A breaker pole that interrupts 4.5 kA at 220 V needs its arc cut into short pieces and cooled. Eleven identical plates do this, stacked at 1.8 mm pitch between two nylon case halves. Design the plate.

Take the middle of one plate's space as datum, x towards the contacts and z across the pole. Each half holds the plate in a groove 0.9 mm high, running from x -6.1 to 6.1. The groove floors are at z ±7.6 and the ribs between grooves reach in to z ±5.1. The arc arrives from the +x side, centred on z 0, and must be drawn in between the ribs. Neighbouring plates must not touch.

The plates have to stay free of rust in cabinet air at -5 to 40 °C. With four poles in each product we use 2.2 million a year.

The plate has to attract the arc, split it and survive its heat. Steel does the first because the arc's own field pulls it towards iron. I stamp the plates from 0.8 mm DC01, a fast single blank at 2.2 million a year, and nickel plate them against rust.

At 15 x 12 mm the plate has 0.1 mm of play at each edge and enters each groove by 2.4 mm. With 1.8 mm pitch there is 1 mm of air between plates, so the stack has ten gaps, each adding its own voltage drop to the arc.

A notch opens towards the contacts. It narrows from 9 mm to 2 mm over 6 mm, so the steel closes in on the arc from both sides and leads it to the middle. The mouth is narrower than the 10.2 mm between the ribs, which puts steel edges in front of the nylon. Behind the notch 6 mm of plate remains to take up heat. The corners are rounded by 0.5 mm, those at the notch root by 0.8 mm.

The part in build123d (millimetres):

```python
"""Arc plate, drawn flat: y here is the brief's x, towards the contacts, and x here is its z, across the pole. The thickness runs from z = 0 to 0.8, so the brief's datum lies at z = 0.4."""

from build123d import *

def mirrored(half):
    """The whole outline from the corners of its right half, listed in order round the edge."""
    return half + [(-x, *rest) for x, *rest in reversed(half)]


POLE = 17.8
POLE_SKIN = 1.3
ROOM = POLE / 2 - POLE_SKIN
PLATE_T = 0.8
PLATE_L = 12
ARC_PLATE = mirrored([(1, 0, 0.8), (4.5, PLATE_L / 2, 0.5), (ROOM - 0.1, PLATE_L / 2, 0.5), (ROOM - 0.1, -PLATE_L / 2, 0.5)])


def outline(points):
    """A face from its corners; a third number rounds that corner."""
    if sum(a[0] * b[1] - b[0] * a[1] for a, b in zip(points, points[1:] + points[:1])) < 0:
        points = points[::-1]
    with BuildSketch() as face:
        Polygon(*[p[:2] for p in points], align=None)
        for x, y, *radius in points:
            if radius:
                fillet(face.vertices().sort_by_distance((x, y, 0))[0], radius[0])
    return face.sketch


face = ARC_PLATE
start = 0
end = PLATE_T
taper = 0

with BuildPart() as body:
    extrude(outline(face) if isinstance(face, list) else face, abs(end - start), dir=(0, 0, 1))
    if taper:
        draft(body.faces() - body.faces().filter_by(Plane.XY), Plane.XY, taper)

result = (body.part.mirror(Plane.XY) if end < start else body.part).moved(Pos(0, 0, start))
```
